Wanted: the end cover for a motor's encoder housing, removable for service and strong enough for a careless knock. Datum is the housing's end face, with the shaft axis as centre.

The housing is 95.7 mm outside and 87.7 mm inside at that face. Its four M4 threads lie at radius 39.5 mm, at 76°, 104°, 210° and 330°, in bosses 8.5 mm wide that join the wall. A gasket, 96 mm outside and 88 mm inside, with an eye 9 mm across round each screw, keeps the cover 0.8 mm off the face. A cable-clamp bridge spans the two bosses at 76° and 104°. Two of its screw heads, 5.5 mm across, stand 1.05 mm out of the housing, at 7.5 mm to either side of the centre line and 27 mm up.

The cover should find its own centre. It needs to look finished, as it is the motor's visible end. We make 3,000 a year.

I want a part that leaves the die ready for paint, with no machining, so every feature needs draft and the screw holes are cored. They widen from 4.5 mm below to 4.9 mm above. The alloy is A380.

The plate is 97.5 mm across, so it covers the gasket's edge, and 4.5 mm thick. A 1 mm radius softens the outer rim.

With the gasket in place, the clamp's screw heads reach 0.25 mm into the lid. A dish 1.5 mm deep in the underside clears them, and still leaves 3 mm of metal. The dish stops short of the screws, where the lid must press flat on the rubber.

Three curved ribs, 2.5 mm high and 87.6 mm across outside at the root, drop into the housing. At its end face they have tapered to 87.3 mm, which leaves 0.2 mm a side. The screws have 0.25 mm of play to each side in their holes, so the lid finds its own centre, and the screws start once it is turned to their threads. Ribs 1 mm smaller across would centre it only to within 0.7 mm. The radius at the ribs' root reaches 88.6 mm across, so I ask the gasket's designer to open its inside from 88 to 89 mm. The ribs end 10° from the middle of each boss. There is none between 76° and 104°, where the bridge is. The ribs' six end faces lean in by 3°, which is 0.13 mm over their height. Without that draft they would drag in the die.

The model, in CadQuery:

```python
"""Encoder lid. z = 0 is the plate's underside, 0.8 mm off the housing's end face; z points away from the housing, and y up."""

import math
import cadquery as cq

CLEAR = {3: 3.4, 4: 4.5, 5: 5.5, 12: 13}
CAST_RADIUS = 0.6
LID_D, LID_T, LID_SCREW_R, LID_ANGLES = 97.5, 4.5, 39.5, (76, 104, 210, 330)
LID_DISH = 1.5
LID_RIM_D = 87.6
LID_RIM_DRAFT = 3  # on the ribs' end faces
LID_BOSS_D = 8.5


def polar(radius, angle):
    return radius * math.cos(math.radians(angle)), radius * math.sin(math.radians(angle))


LID_SCREWS = [polar(LID_SCREW_R, a) for a in LID_ANGLES]


def section(points):
    """Half section of a turned shape, from (diameter, z) points."""
    return cq.Workplane("XZ").polyline([(d / 2, z) for d, z in points]).close()


def inside_corner(edge):
    """Whether the edge is the dish's floor edge or part of a rib's foot."""
    z = edge.Center().z
    return abs(z - LID_DISH) < 1e-3 or (abs(z) < 1e-3 and not edge.IsClosed())


def pilot_rib(start, end):
    """A rib between the screws at two angles, which stops 10 degrees from each; its end faces lean in, for the die."""
    outline = section([(LID_RIM_D, 0), (LID_RIM_D - 0.8, -2.5), (LID_RIM_D - 4, -2.5), (LID_RIM_D - 4.8, 0)])
    span = (end - start) % 360
    wedge = (
        cq.Workplane("XY")
        .polyline([(0, 0)] + [polar(LID_D, start + a) for a in (10, span / 2, span - 10)])
        .close()
        .extrude(2.5, taper=LID_RIM_DRAFT)
        .mirror("XY")
    )
    return outline.revolve(span, (0, 0), (0, 1)).rotate((0, 0, 0), (0, 0, 1), start).intersect(wedge)


lid = cq.Workplane("XY").circle(LID_D / 2).extrude(LID_T, taper=3).faces(">Z").edges().fillet(1)
dish = cq.Workplane("XY").circle(LID_SCREW_R - LID_BOSS_D / 2 - 0.5).extrude(LID_DISH, taper=20)
lid = lid.cut(dish)
for start, end in zip(LID_ANGLES[1:], LID_ANGLES[2:] + LID_ANGLES[:1]):  # the pilot, between the housing's bosses
    lid = lid.union(pilot_rib(start, end))
lid = lid.edges().filter(inside_corner).fillet(CAST_RADIUS)

screw_hole = cq.Solid.makeCone(CLEAR[4] / 2, CLEAR[4] / 2 + 0.2, LID_T)
lid = lid.cut(cq.Workplane("XY").pushPoints(LID_SCREWS).eachpoint(lambda loc: screw_hole.moved(loc), True))

result = lid
```
